The underside of a conveyor housing is closed at each end by a panel that carries only its own weight and the odd push of a hand; 200 are needed a year. It bears on the folded edges of two side panels, whose outer faces are 250 mm from the centreline: measured out from the vehicle's centre and up from the floor, these edges run level at 376, turn up by 57° at 174 out with a 98.5 mm radius, and level off at 588 up and 312 out with a 41.5 mm radius. Their M4 nuts are 238 aside, at 112 out and at 147 and 206 mm up the slope; 30 mm square posts stand 120 out and 172 aside, a flat floor panel ends 104 out, and a shelf's underside lies 588 up from 307 out.

The panel closes a curved opening around posts that are already standing. I use 1.5 mm 5052, laser-cut and rolled at two places. It weighs about 0.7 kg, where steel would weigh 1.9.

Its inner face follows the side panels' edges, so the outside radii become 100 mm at the belly and 40 mm at the throat. It is 495 mm wide, which leaves each edge 2.5 mm inside the housing's faces.

The belly end stops at 104.5 mm, 0.5 mm from the floor panel. Two slots, 33 mm wide and open at that end, pass the posts with 1.5 mm of room on each side, so the panel goes on from below and outside without touching the posts' fixings.

The upper end runs on to 338 mm and laps under the shelf, which covers the joint without screws. Six M4 screws along the sides hold the panel.

CAD program (build123d, mm):

```python
"""Slope panel."""

import math
from build123d import *

SKIN, PANEL, RAIL, PLATE, THICK = 1.5, 2, 3, 4, 6  # the five gauges
CLEAR = {3: 3.4, 4: 4.5, 5: 5.5, 6: 6.6, 8: 9}
NOSE, TAIL = -1, 1
HALF_L = 482
HALF_W = 200
SKIRT_TOP = 110
LOW_TOP = 184
DECK = 213
SCANNER_X = {NOSE: 415, TAIL: 435}
SCANNER_Z = 135
LENS_SET, LENS_W, LENS_H = 8, 12, 15
RECESS_Z = 67
SCREEN_LEAN = 9.5
NOSE_SCREW_Y, NOSE_SCREW_Z = 132, 164
NOSE_HATCH_T = 1
NOSE_HATCH_SCREW = (-172, 151)
COVER_SCREW_X, COVER_SCREW_Y = 144, 158
END_SCREW_X, END_SCREW_Y = 468, {NOSE: 96, TAIL: 70}
HATCH_SCREW_X, HATCH_SCREW_Z = 130, (117, 199)
BUMPER_X = 462
BUMPER_Z = 34
FLOOR_Z = 30
BULKHEAD_X = 152
CASTOR_X = 355
CASTOR_Y = 125
CASTOR_H = 100
CASTOR_HOLES = (51.5, 61.5)
CASTOR_WASHER = (14, 6.4, 2)
FLOOR_TOP = FLOOR_Z + PLATE
SHELF_Z = CASTOR_H + THICK
TOP_Z = DECK - SKIN - THICK
WHEEL_D = 150
WHEEL_W = 30
WHEEL_Y = 145
AXLE_Z = WHEEL_D / 2
CARRIER = (140, 40, 60)
CARRIER_Y = 122
CARRIER_OUT = CARRIER_Y + CARRIER[1] / 2
GEARBOX_HOLES = (62, 44)
COUNTERBORE = (11, 6.5)
ROD_X = 52
LOW_BAR_T = 8
TOP_BAR_T = 15
LOW_BAR_HOLE = 118
TOP_BAR_HOLE = 88
SHIM = (30, 35, 3)
ROD_FOOT = FLOOR_Z - SHIM[2]
BATTERY_X = 216
STRAP_HOLE = 180
DRIVER_AT = (-214, 112)
DRIVER_HOLES = (70, 136)
SPEAKER_X = -216
SPEAKER_HOLES = 53
FRONT_RAIL_AT = (118, 140)
REAR_RAIL_AT = (325, -28)
DIN_HOLES = 100
IO_AT = (-122, 154)
IO_HOLES = (110, 80)
PCB = 1.6
STANDOFF = 10
END_BOARD_AT = (345, 88)
END_HOLES = (100, 40)
LIGHT_AT = (430, 148)
LIGHT_HOLES = ((-15, 6), (6, -15))
CAMERA_X = -340
CAMERA_HOLES = 36
LAMP_HOLES = 64
PC_AT = (-334, -108)
PC_HOLES = (70, 122)
STAND_HOLE = 40
POST = 30
POST_X = 120
POST_Y = 172
GUSSET_HOLE = 19
POST_TOP = 590
BEAM_TOP = 642
CHANNEL_X = 304
CHANNEL_TABS = (-120, 0, 120)
CARD_AT = (62, 622)
CARD_HOLES = 76
CONVEYOR_BOARD_AT = (-46, 623)
CONVEYOR_HOLES = (110, 44)
BAND_X = 405
BAND_Y = 250
BAND_LOW = 588
BAND_TOP = 687
SHELF_TOP = BAND_TOP - PANEL
BAND_SCREW_Y, BAND_SCREW_X, SIDE_SCREW_X, BAND_SCREW_Z = 179, 336, 319, (600, 673)
TOP_SCREW, SHELF_SCREW_X = (314, 238), (320, 350)
BELLY_Z, BELLY_X, SLOPE, BELLY_R, THROAT_R, BELLY_SEAM, BELLY_Y = 376, 174, 57, 98.5, 41.5, 104, 247.5
THROAT_X = BELLY_X + (BAND_LOW - BELLY_Z) / math.tan(math.radians(SLOPE))
FLANGE_SCREW_Y = 238
SLOPE_SCREW_AT = (147, 206)
BELLY_SCREW_X = (60, 112)
REST_SCREW = (92, 664)
REST_T = 12
LINK_SCREW = (36, 399.5)
GUIDE_X = 338
GUIDE_Y = 172
GUIDE_T = RAIL
WING_ANGLE = 20
GUIDE_SCREW_X, GUIDE_SCREW_Y, ROOF_SCREW = 352, (-130, 40, 130), (387, 110)
WING_FOOT = (32, 56)
EYE_X = 369
EYE_Y = 166
EYE_Z = 704
CLAMP_SCREW_Z = 661
STOP_TIP = (255, 724.5)
STOP_LEAN = 20
STOP_T = RAIL
STOP_STROKE = 60
STOP_L, CARRIAGE_AT, CARRIAGE_HOLES, GUIDE_H, ROD_OUT = 152, -126, 20, 13, 9
RAIL_HOLES = (-110, -160, -210)
ACTUATOR_HOLES = (-238, -318)
BRACKET_SCREW_X = (28, 86)
BRACKET_SCREW_Y = 133
ARM_SCREW = (80, 661)
UP, DOWN, AFT, FORE, FAR, NEAR = (0, 0, 1), (0, 0, -1), (1, 0, 0), (-1, 0, 0), (0, 1, 0), (0, -1, 0)
ON = (Align.CENTER, Align.CENTER, Align.MIN)
HOME, TURN = Location(), Rot(0, 0, 180)
BOTH = (-1, 1)


def sin(angle):
    return math.sin(math.radians(angle))


def cos(angle):
    return math.cos(math.radians(angle))


def facing(point, way, x_way=None):
    """A place whose z points that way."""
    return Plane(origin=point, x_dir=x_way, z_dir=way).location


def grid(size, x=0, y=0):
    return [(x + i * size[0] / 2, y + j * size[1] / 2) for i in BOTH for j in BOTH]


def twice(places):
    """The places, and the same again turned half round the vehicle."""
    return [turn * place for turn in (HOME, TURN) for place in places]


def outline(plane, corners):
    """A sketch through corners (u, v) or (u, v, radius)."""
    with BuildSketch(plane) as sketch:
        Polygon(*(c[:2] for c in corners), align=None)
        for u, v, radius in (c for c in corners if len(c) == 3):
            fillet(sketch.vertices().sort_by_distance((u, v, 0))[0], radius)
    return sketch.sketch


def strip(plane, line, t):
    """The section of a bent strip. One face follows the line, the metal lies to its left; a corner's third value is its inside radius, else t."""
    points = [Vector(*p[:2]) for p in line]
    normals = [Vector(a.Y - b.Y, b.X - a.X).normalized() for a, b in zip(points, points[1:])]
    face, back = [], []
    for p, given, before, after in zip(points, line, [normals[0], *normals], [*normals, normals[-1]]):
        q = p + (before + after) * (t / (1 + before.dot(after)))
        turn, r = before.cross(after).Z, given[2] if len(given) == 3 else t
        radii = ((), ()) if abs(turn) < 1e-9 else ((r + t,), (r,)) if turn > 0 else ((r,), (r + t,))
        face.append((p.X, p.Y, *radii[0]))
        back.append((q.X, q.Y, *radii[1]))
    return outline(plane, face + back[::-1])


def block(xs, ys, zs, mode=Mode.ADD):
    with Locations((sum(xs) / 2, sum(ys) / 2, sum(zs) / 2)):
        Box(*(abs(b - a) for a, b in (xs, ys, zs)), mode=mode)


def holes(places, d, depth=12):
    """Holes down from the places. One of a thread's own diameter is tapped."""
    with Locations(*places), Locations((0, 0, -depth)):
        Cylinder(d / 2, depth + 0.5, align=ON, mode=Mode.SUBTRACT)


SCREEN = Plane((-HALF_L + 0.5, 0, RECESS_Z + 0.4), NEAR, (-cos(SCREEN_LEAN), 0, sin(SCREEN_LEAN)))  # the bezel's face
STOP = Plane((0, *STOP_TIP), FORE, (0, cos(STOP_LEAN), -sin(STOP_LEAN))).location  # the raised plate's outer face
STOP_PLATES = [STOP, TURN * STOP * Pos(0, -STOP_STROKE, 0)]  # the far one is up, the near one down
BULKHEAD_FACE = -BULKHEAD_X - PLATE
IO_PLANE = Plane((BULKHEAD_FACE, *IO_AT), NEAR, FORE).location
CHANNEL_FACE = CHANNEL_X + RAIL
CARD_PLANE, CONVEYOR_PLANE = (Plane((-CHANNEL_FACE, *at), NEAR, FORE).location for at in (CARD_AT, CONVEYOR_BOARD_AT))
END_PLANES = [Pos(e * END_BOARD_AT[0], END_BOARD_AT[1], SHELF_Z) * Rot(0, 0, 90 - 90 * e) for e in BOTH]
DIN_PLANES = {"DIN rail": Pos(BULKHEAD_FACE, *FRONT_RAIL_AT), "Rear DIN rail": Pos(*REAR_RAIL_AT, SHELF_Z) * Rot(0, 90, 0)}  # -x is out of each
CORNERS = [(end, side) for end in BOTH for side in BOTH]
LIGHT_TURN = {(1, 1): 0, (-1, 1): 90, (-1, -1): 180, (1, -1): 270}
LIGHT_PLANES = [Pos(e * LIGHT_AT[0], s * LIGHT_AT[1], SHELF_Z) * Rot(0, 0, LIGHT_TURN[e, s]) for e, s in CORNERS]
GUSSET_PLANES = [facing((e * (POST_X - POST / 2), s * POST_Y, DECK), UP, (-e, 0, 0)) for e, s in CORNERS]
LENS_HOLES = [(404, HALF_W - LENS_SET - LENS_W / 2), (HALF_L - LENS_SET - LENS_W / 2, 108)]
LEDGE_HOLE = (388, 184)


def on_wing(end, side, distance, out=0, z=SHELF_TOP):
    """A point so far along a guide's wing from its bend, and so far behind its face."""
    return (end * (GUIDE_X + distance * sin(WING_ANGLE) + out * cos(WING_ANGLE)), side * (GUIDE_Y + distance * cos(WING_ANGLE) - out * sin(WING_ANGLE)), z)


def on_slope(distance, y):
    """A place on the rear slope panel, so far up the slope from its lower corner."""
    out = Vector(sin(SLOPE), 0, -cos(SLOPE))
    return facing(Vector(BELLY_X + distance * cos(SLOPE), y, BELLY_Z + distance * sin(SLOPE)) + out * SKIN, out)


STANDOFFS = {"io": [IO_PLANE * Pos(*at) for at in grid(IO_HOLES)],
             "lamp": [facing((*at, CASTOR_H - SKIN), DOWN) for at in grid((LAMP_HOLES,) * 2, CAMERA_X)],
             "end": [plane * Pos(*at) for plane in END_PLANES for at in grid(END_HOLES)],
             "light": [plane * Pos(*at) for plane in LIGHT_PLANES for at in LIGHT_HOLES],
             "conveyor": [CONVEYOR_PLANE * Pos(*at) for at in grid(CONVEYOR_HOLES)]}
ALL_STANDOFFS = [place for places in STANDOFFS.values() for place in places]
SCREWS = {
    "Castor screw": ("ISO7380", 6, 10, [facing((x, y, CASTOR_H - 2.5 - CASTOR_WASHER[2]), DOWN) for e, s in CORNERS for x, y in grid(CASTOR_HOLES, e * CASTOR_X, s * CASTOR_Y)]),
    "Bumper screw": ("ISO4762", 4, 10, twice([facing((BUMPER_X - PLATE, y, BUMPER_Z), FORE) for y in (-150, 0, 150)])),
    "Rod screw": ("ISO7380", 8, 25, twice([facing((s * ROD_X, CARRIER_Y, z), way) for z, way in ((TOP_Z, UP), (ROD_FOOT - LOW_BAR_T, DOWN)) for s in BOTH])),
    "Gearbox screw": ("ISO4762", 6, 45, twice([facing((x, CARRIER_OUT - COUNTERBORE[1], z), FAR) for x, z in grid(GEARBOX_HOLES, 0, AXLE_Z)])),
    "Wheel screw": ("ISO4762", 8, 20, twice([facing((0, WHEEL_Y + WHEEL_W + RAIL, AXLE_Z), FAR)])),
    "Top bar screw": ("ISO4762", 5, 20, twice([facing((s * TOP_BAR_HOLE, CARRIER_Y, TOP_Z - TOP_BAR_T), DOWN) for s in BOTH])),
    "Low bar screw": ("ISO7380", 6, 25, twice([facing((s * LOW_BAR_HOLE, CARRIER_Y, ROD_FOOT - LOW_BAR_T - CASTOR_WASHER[2]), DOWN) for s in BOTH])),
    "Strap screw": ("ISO4762", 4, 6, [Pos(BATTERY_X, s * STRAP_HOLE, FLOOR_TOP + PANEL) for s in BOTH]),
    "Driver screw": ("ISO4762", 4, 8, [Pos(x, y, FLOOR_TOP + RAIL) for s in BOTH for x, y in grid(DRIVER_HOLES, DRIVER_AT[0], s * DRIVER_AT[1])]),
    "Speaker screw": ("ISO4762", 3, 6, [Pos(x, y, FLOOR_TOP + PANEL) for x, y in grid((SPEAKER_HOLES,) * 2, SPEAKER_X)]),
    "DIN rail screw": ("ISO7380", 4, 6, [plane * facing((-1, s * DIN_HOLES / 2, 0), FORE) for plane in DIN_PLANES.values() for s in BOTH]),
    "Board screw": ("ISO7380", 3, 6, [place * Pos(0, 0, STANDOFF + PCB) for place in ALL_STANDOFFS]),
    "Camera screw": ("ISO4762", 3, 8, [Pos(*at, SHELF_Z + RAIL) for at in grid((CAMERA_HOLES,) * 2, CAMERA_X)]),
    "PC screw": ("ISO4762", 4, 8, [Pos(*at, SHELF_Z + RAIL) for at in grid(PC_HOLES, *PC_AT)]),
    "Scanner screw": ("ISO4762", 3, 8, [facing((e * SCANNER_X[e] + s * 12, s * 16, SCANNER_Z - PANEL), DOWN) for e, s in CORNERS]),
    "Stand screw": ("ISO4762", 4, 8, [Pos(e * SCANNER_X[e], s * STAND_HOLE, SHELF_Z + PANEL) for e, s in CORNERS]),
    "Stay screw": ("ISO4762", 4, 8, [Pos(x, s * y, SHELF_Z + PANEL) for x, y in ((-430, 73), (440, END_SCREW_Y[TAIL])) for s in BOTH]),
    "Ledge screw": ("ISO4762", 4, 10, [Pos(e * LEDGE_HOLE[0], s * LEDGE_HOLE[1], SKIRT_TOP) for e, s in CORNERS]),
    "Lens screw": ("ISO7380", 3, 25, [Pos(e * x, s * y, SKIRT_TOP + LENS_H) for e, s in CORNERS for x, y in LENS_HOLES]),
    "Display screw": ("ISO7380", 4, 8, [SCREEN.location * Pos(s * 51, 103, 0) for s in BOTH]),
    "Cover screw": ("ISO7380", 4, 6, [Pos(e * x, s * y, z) for e in BOTH for s in BOTH
                                      for x, y, z in ((COVER_SCREW_X, COVER_SCREW_Y, DECK), (END_SCREW_X, END_SCREW_Y[e], LOW_TOP))]),
    "Nose screw": ("ISO7380", 3, 6, [facing((-HALF_L - proud, y, z), FORE) for proud, y, z in (
        (NOSE_HATCH_T, -NOSE_SCREW_Y, NOSE_SCREW_Z), (0, NOSE_SCREW_Y, NOSE_SCREW_Z), (NOSE_HATCH_T, *NOSE_HATCH_SCREW))]),
    "Hatch screw": ("ISO7380", 3, 8, twice([facing((s * HATCH_SCREW_X, HALF_W, z), FAR) for s in BOTH for z in HATCH_SCREW_Z])),
    "Post screw": ("ISO4762", 8, 25, [facing((e * POST_X, s * POST_Y, TOP_Z), DOWN) for e, s in CORNERS]),
    "Gusset screw": ("ISO4762", 6, 12, [plane * place for place in (Pos(GUSSET_HOLE, 0, PLATE), facing((PLATE, 0, GUSSET_HOLE), AFT)) for plane in GUSSET_PLANES]),
    "Beam screw": ("ISO4762", 8, 20, [Pos(e * POST_X, s * POST_Y, POST_TOP + RAIL) for e, s in CORNERS]),
    "Rail screw": ("ISO4762", 3, 8, twice([STOP * Pos(0, at, -STOP_T - GUIDE_H + 3.5) for at in RAIL_HOLES])),
    "Carriage screw": ("ISO7380", 3, 6, [plate * Pos(*at) for plate in STOP_PLATES for at in grid((CARRIAGE_HOLES,) * 2, 0, CARRIAGE_AT)]),
    "Actuator screw": ("ISO4762", 4, 10, twice([STOP * facing((0, at, -STOP_T - GUIDE_H - PLATE), DOWN) for at in ACTUATOR_HOLES])),
    "Rod end screw": ("ISO4762", 4, 10, [plate * facing((0, STOP_T - STOP_L, ROD_OUT), FAR) for plate in STOP_PLATES]),
    "Bracket screw": ("ISO4762", 4, 10, twice([Pos(s * x, BRACKET_SCREW_Y, BEAM_TOP + PLATE) for x in BRACKET_SCREW_X for s in BOTH])),
    "Rest screw": ("ISO7380", 4, 12, twice([facing((s * ARM_SCREW[0], BAND_Y - PANEL - REST_T - PLATE, ARM_SCREW[1]), NEAR) for s in BOTH])),
    "Card screw": ("ISO4762", 4, 8, [CARD_PLANE * Pos(s * CARD_HOLES / 2, 0, RAIL) for s in BOTH]),
    "Clamp screw": ("ISO4762", 5, 8, twice([facing((-CHANNEL_FACE - RAIL, y, CLAMP_SCREW_Z), FORE) for y in CHANNEL_TABS])),
    "Shelf screw": ("ISO7380", 4, 8, twice([facing((x, y, z), way) for x, z, way in zip(SHELF_SCREW_X, (SHELF_TOP, BAND_LOW), (UP, DOWN)) for y in CHANNEL_TABS])),
    "Guide screw": ("ISO7380", 4, 8, twice([*(Pos(GUIDE_SCREW_X, y, SHELF_TOP + GUIDE_T) for y in GUIDE_SCREW_Y),
                                            *(Pos(on_wing(TAIL, s, sum(WING_FOOT) / 2, GUIDE_SCREW_X - GUIDE_X, SHELF_TOP + GUIDE_T)) for s in BOTH)])),
    "Roof screw": ("ISO7380", 3, 5, twice([facing((ROOF_SCREW[0], s * ROOF_SCREW[1], SHELF_TOP - PANEL), DOWN) for s in BOTH])),
    "Eye screw": ("ISO7380", 3, 10, [facing((-EYE_X, s * EYE_Y, EYE_Z + dz), (0, s, 0)) for s in BOTH for dz in (-8, 10)]),
    "Band screw": ("ISO7380", 4, 6, twice([place for s in BOTH for z in BAND_SCREW_Z
                                           for place in (facing((BAND_X, s * BAND_SCREW_Y, z), AFT), facing((BAND_SCREW_X, s * BAND_Y, z), (0, s, 0)))])),
    "Side screw": ("ISO7380", 4, 6, twice([*(facing((s * SIDE_SCREW_X, BAND_Y, z), FAR) for s in BOTH for z in BAND_SCREW_Z),
                                           *(Pos(s * TOP_SCREW[0], TOP_SCREW[1], BAND_TOP) for s in BOTH)])),
    "Fitting screw": ("ISO7380", 4, 10, twice([facing((s * x, BAND_Y, z), FAR) for x, z in (REST_SCREW, LINK_SCREW) for s in BOTH])),
    "Belly screw": ("ISO7380", 4, 6, twice([*(on_slope(at, s * FLANGE_SCREW_Y) for at in SLOPE_SCREW_AT for s in BOTH),
                                            *(facing((x, s * FLANGE_SCREW_Y, BELLY_Z - SKIN), DOWN) for x in BELLY_SCREW_X for s in BOTH)])),
}


def screws(name):
    return SCREWS[name][3]


def clearance(*names, depth=6):
    for name in names:
        holes(screws(name), CLEAR[SCREWS[name][1]], depth)


line = [(GUIDE_X, BAND_LOW), (THROAT_X, BAND_LOW, THROAT_R - SKIN), (BELLY_X, BELLY_Z, BELLY_R), (BELLY_SEAM + 0.5, BELLY_Z)]
room = POST / 2 + 1.5
with BuildPart() as panel:
    extrude(strip(Plane.XZ, line, SKIN), BELLY_Y, both=True)
    for s in BOTH:
        block((0, POST_X + room), (s * POST_Y - room, s * POST_Y + room), (BELLY_Z - 5, BELLY_Z + 5), Mode.SUBTRACT)
    clearance("Belly screw")

result = panel.part
```
